Water standing in this pan keeps the air in a cell-culture incubator humid. It is filled once a week and pulled out from the front by hand.

- Holds 1.5 L with some freeboard for carrying.
- A level sensor's tip hangs 16 mm above the chamber floor, on which the pan stands. It must go dry when about 1 L is left. The sensor swings on a pivot 63 mm above the floor, and the pan's rim pushes it aside on the way in and out.
- The pan slides between two guide walls 254 mm apart and through an opening 38 mm high, back to the chamber's rear wall. That wall meets the floor in a 9 mm radius.
- A cover hides the pan up to 323 mm from the rear wall; the user must still get hold of it.
- The floor beneath is heated, and that heat sets the evaporation.
- Always wet at 37 to 45 °C. Autoclaved at 121 °C.
- Yearly need: 3,000.

The sensor sets the footprint. Its tip is about 15 mm above the inside of the pan's floor, so 1 L there needs some 66,000 mm². The pan measures 219 × 309 mm inside at the bottom. Filled with 1.5 L, the water stands about 22 mm deep, 12 mm below the rim.

It is pressed from 0.8 mm stainless 304, in one piece with no seam to leak or hold dirt. Thin sheet is enough because the chamber floor carries the weight, and the flat bottom takes up its heat.

The rim is 250 × 340 mm. That leaves 2 mm a side between the guides, and 17 mm stands out in front of the cover for the fingers. At 35 mm high, the pan passes the opening with 3 mm to spare.

The 10 mm rim and the 8° walls keep the base about 15 mm from the rear wall, so it doesn't ride up the 9 mm radius. Corners of 30 mm and a bottom radius of 8 mm suit the draw and a sponge. The radius under the rim is 4 mm, five thicknesses: at two, 1.6 mm, the sheet is likely to tear there at the corners. That still leaves 6.5 mm of flat rim.

The fingers pull on the rim's trimmed edge, which is sharp when it leaves the press. It is therefore deburred and rounded all round, above and below; the model shows it square.

The model, in OpenSCAD:

```openscad
// Pan. z = 0 is the chamber floor and x = y = 0 the pan's middle;
// the chamber's rear wall is at y = -170.

$fn = 180;
eps = 0.01;

PAN_W = 250;
PAN_L = 340;
PAN_H = 35;
PAN_T = 0.8;
PAN_RIM = 10;  // trimmed edge deburred and rounded all round

w = PAN_W - 2 * PAN_RIM;
l = PAN_L - 2 * PAN_RIM;
h = PAN_H;
corner = 30;
bend = 8;
rim_bend = 4;  // under the rim; the sheet may tear over a tighter one
slope = 8;
t = PAN_T;
rim = corner + PAN_RIM;

// centres of the rounded corners
cx = w / 2 - corner;
cy = l / 2 - corner;

function arc(x, y, r, from, to, steps = 24) =
    [for (i = [0 : steps])
        let (a = from + (to - from) * i / steps)
        [x + r * cos(a), y + r * sin(a)]];

// Radius from the corner centre at depth d below the top of the wall
function wall(inset, d) = corner - inset - d * tan(slope);

// Side of the bowl, from the floor up to the rim, as [radius, z]
function bowl(inset) =
    let (
        top = h - t + inset,
        r_floor = bend - inset,
        r_rim = rim_bend + inset
    )
    concat(
        arc(wall(inset, h - t - r_floor) - r_floor / cos(slope),
            inset + r_floor, r_floor, -90, -slope),
        arc(wall(inset, r_rim) + r_rim / cos(slope),
            top - r_rim, r_rim, 180 - slope, 90)
    );

// Full cross-section, with its sides moved out by d
module section(side, d) {
    right = [for (p = side) [p.x + d, p.y]];
    left = [for (i = [len(side) - 1 : -1 : 0]) [-right[i].x, right[i].y]];
    polygon(concat(right, left));
}

// Solid with the given side all around a rounded rectangle
module form(side) {
    for (x = [-cx, cx], y = [-cy, cy])
        translate([x, y, 0])
            rotate_extrude()
                polygon(concat(
                    [[0, side[0].y]],
                    side,
                    [[0, side[len(side) - 1].y]]
                ));
    rotate([90, 0, 90])
        linear_extrude(height = 2 * cx, center = true)
            section(side, cy);
    rotate([90, 0, 0])
        linear_extrude(height = 2 * cy, center = true)
            section(side, cx);
}

outside = bowl(0);
inside = bowl(t);

difference() {
    form(concat(outside, [[rim, h - t], [rim, h]]));
    form(concat(inside, [[inside[len(inside) - 1].x, h + eps]]));
}
```
